At the ankle of a leg exoskeleton, a pull wire leaves its sheath and runs to the foot. This part holds the sheath's end on the ankle block.

Positions are from the ankle axis, x to the rear and y up the leg, on the block's flat outer face.
- Two M4 threads in the block, at (0, 26) and (11, 26), for button-head screws (ISO 7380).
- The sheath ends in a hollow M6 stud with a nut on each side. Its axis passes (58.6, 9.7), 18.5 mm above the face, parallel to it and 42 degrees up from x.
- The sheath pushes with up to 25 N: 18 N of pull on the knee's catch, and 7 N from the spring that draws the wire back. The release point must not shift under it.
- A 30 mm barrel swings past in front, its axis 16 mm above the face. At its rearmost this axis crosses (-14, 26) and leans 25 degrees to the rear going up.
- Knocks from furniture and door frames are likely. We need 20 a year.

The stud needs a wall square to the wire and the block offers a flat face, so one strip with one bend does the job. It is laser-cut from 2 mm stainless steel and bent to a 3 mm inner radius, which needs no tool of its own.

The wall is 16 mm wide and 27 mm high, with a 6.6 mm hole for the stud at 18.5 mm. Under 25 N wall and base together give by about 0.2 mm there, or 0.4 degrees at the ankle, so the release point hardly shifts. I take 420 steel and harden it, so that a knock is less likely to leave it bent. The free corners are rounded to 6 mm against snagging.

The base reaches from the screws back to the bend. Its front stops at x = -5 and is rounded to 6 mm, because the barrel passes only 1 mm above the block and would strike a 2 mm plate. At the barrel's rearmost, about 0.8 mm remains to the base, and about 0.9 mm to the front screw's button head. A cap head would strike the barrel.

CAD program (CadQuery, mm):

```python
"""Cable anchor."""

import math
import cadquery as cq


def polar(start, length, angle):
    return (start[0] + length * math.cos(math.radians(angle)), start[1] + length * math.sin(math.radians(angle)))


def swung(point, angle):
    return polar(polar((0, 0), point[0], angle), point[1], angle + 90)


LEAN = 16
CLEAR = {3: 3.4, 4: 4.5, 5: 5.5, 6: 6.6}
FORK_Z = -5
FORK_MID = -15
LEVER_T = 9
LEVER_Z = FORK_MID + LEVER_T / 2
TAIL_PIN = (24, -22)
WIRE_ANGLE, WIRE_FREE = 58, 56  # the wire's slant and free length, from its post on the foot to this anchor
ANCHOR_AT, ANCHOR_ANGLE = swung(polar(TAIL_PIN, WIRE_FREE, WIRE_ANGLE), -LEAN), WIRE_ANGLE - LEAN
ANCHOR_T, ANCHOR_R, ANCHOR_W, ANCHOR_H, ANCHOR_SCREWS = 2, 3, 16, 27, [(0, 26), (11, 26)]
ANCHOR_NOSE, ANCHOR_NOSE_R = -5, 6  # the base's front end clears the barrel at its rearmost
ANCHOR_ROOT = polar(ANCHOR_AT, -ANCHOR_T - ANCHOR_R, ANCHOR_ANGLE)
ANCHOR_BASE = [(*polar(ANCHOR_ROOT, ANCHOR_W / 2, ANCHOR_ANGLE + 90), 0), (*polar(polar(ANCHOR_ROOT, ANCHOR_W / 2, ANCHOR_ANGLE + 90), -3, ANCHOR_ANGLE), 1.5),
               (37, 33, 8), (ANCHOR_NOSE, 33, ANCHOR_NOSE_R), (ANCHOR_NOSE, 19, ANCHOR_NOSE_R), (34, 19, 5), (*polar(polar(ANCHOR_ROOT, ANCHOR_W / 2, ANCHOR_ANGLE - 90), -12, ANCHOR_ANGLE), 5),
               (*polar(ANCHOR_ROOT, ANCHOR_W / 2, ANCHOR_ANGLE - 90), 0)]
TAIL_POST_H = 24


def outline(corners, plane="XY"):
    """A polygon whose corners are rounded one by one."""
    points = [cq.Vector(c[0], c[1]) for c in corners]
    sketch = cq.Workplane(plane)
    for k, corner in enumerate(corners):
        back, on = (points[k - 1] - points[k]).normalized(), (points[(k + 1) % len(points)] - points[k]).normalized()
        half = back.getAngle(on) / 2
        reach, rise = corner[2] / math.tan(half), corner[2] / math.sin(half) - corner[2]
        start, middle, end = points[k] + back * reach, points[k] + (back + on).normalized() * rise, points[k] + on * reach
        sketch = sketch.lineTo(start.x, start.y) if k else sketch.moveTo(start.x, start.y)
        if corner[2]:
            sketch = sketch.threePointArc((middle.x, middle.y), (end.x, end.y))
    return sketch.close()


ANCHOR_HOLE = LEVER_Z + TAIL_POST_H - FORK_Z
ANCHOR_TIP_R = 6

along = (*polar((0, 0), 1, ANCHOR_ANGLE), 0)
edge_on = cq.Plane(origin=(*ANCHOR_ROOT, 0), xDir=along, normal=(along[1], -along[0], 0))
bend = ANCHOR_R + ANCHOR_T

upright = (
    cq.Workplane(edge_on)
    .moveTo(0, 0)
    .threePointArc(polar((0, bend), bend, -45), (bend, bend))
    .lineTo(bend, ANCHOR_H)
    .lineTo(ANCHOR_R, ANCHOR_H)
    .lineTo(ANCHOR_R, bend)
    .threePointArc(polar((0, bend), ANCHOR_R, -45), (0, ANCHOR_T))
    .close()
    .extrude(ANCHOR_W / 2, both=True)
    .faces(">Z")
    .edges(cq.selectors.LengthNthSelector(0))
    .fillet(ANCHOR_TIP_R)
)
wire_hole = (
    cq.Workplane(cq.Plane(origin=(*ANCHOR_AT, ANCHOR_HOLE), normal=along))
    .circle(CLEAR[6] / 2)
    .extrude(ANCHOR_H, both=True)
)
base = (
    outline(ANCHOR_BASE)
    .extrude(ANCHOR_T)
    .cut(cq.Workplane("XY").pushPoints(ANCHOR_SCREWS).circle(CLEAR[4] / 2).extrude(ANCHOR_H, both=True))
)

result = upright.cut(wire_hole).union(base)
```
